Add-on modules plug into a robot through an opening in its 8 mm top plate, and this part holds the two sockets there. From the opening's centre, the opening measures 60 x 40 mm with 6 mm corners, and the top plate has M4 threads from below at ±37 mm on the long axis; each M12 socket has an M16 neck 9.5 mm long, a 19 mm collar and a 3 mm nut 18 mm across flats, and rises 7.5 mm from its seat, which must not bring it above the top. Someone pushing a plug home presses with up to 50 N, indoors, and 100 robots are built a year.

The sockets rise 7.5 mm and the top is 8 mm thick, so their seat is the top plate's underside. A flat plate screwed on from below does it, laser-cut from 2 mm 5052 with no bends.

It measures 88 x 52 mm, which overlaps the opening by 14 mm at the ends, where the screws are, and by 6 mm along the sides. The 4.5 mm screw holes lie at ±37 mm.

The sockets sit 28 mm apart. That leaves 9 mm between the collars and about 7 mm between the nuts' corners, and both collars stay inside the opening. The 16.2 mm holes clear the M16 necks. Plate and nut use 5 of the neck's 9.5 mm.

The weakest section runs through a socket hole, 35.8 mm wide. A 50 N push on one socket bends it with 50 x 51 x 23 / 74 = 790 N mm, which over 24 mm³ is 33 MPa, far below what 5052 yields at.

CAD program (CadQuery, mm):

```python
"""Socket plate."""

import cadquery as cq

SHEET = 2
PANEL = (88, 52, 6)
PANEL_SCREW_X = 37
SOCKET_X = 14
BARREL_HOLE = 16.2
CLEAR = {2.2: 2.4, 3: 3.4, 4: 4.5, 5: 5.5, 6: 6.6, 8: 9}


def both_sides(points):
    return [*points, *((-x, -y) for x, y in points)]


PANEL_SCREWS = both_sides([(PANEL_SCREW_X, 0)])

length, width, corner = PANEL

plate = cq.Workplane("XY").rect(length, width).extrude(SHEET).edges("|Z").fillet(corner)
plate = (
    plate.faces(">Z")
    .workplane(origin=(0, 0, SHEET))
    .pushPoints(both_sides([(SOCKET_X, 0)]))
    .hole(BARREL_HOLE)  # M12 panel sockets with an M16 neck
)
plate = (
    plate.faces(">Z")
    .workplane(origin=(0, 0, SHEET))
    .pushPoints(PANEL_SCREWS)
    .hole(CLEAR[4])
)

result = plate
```
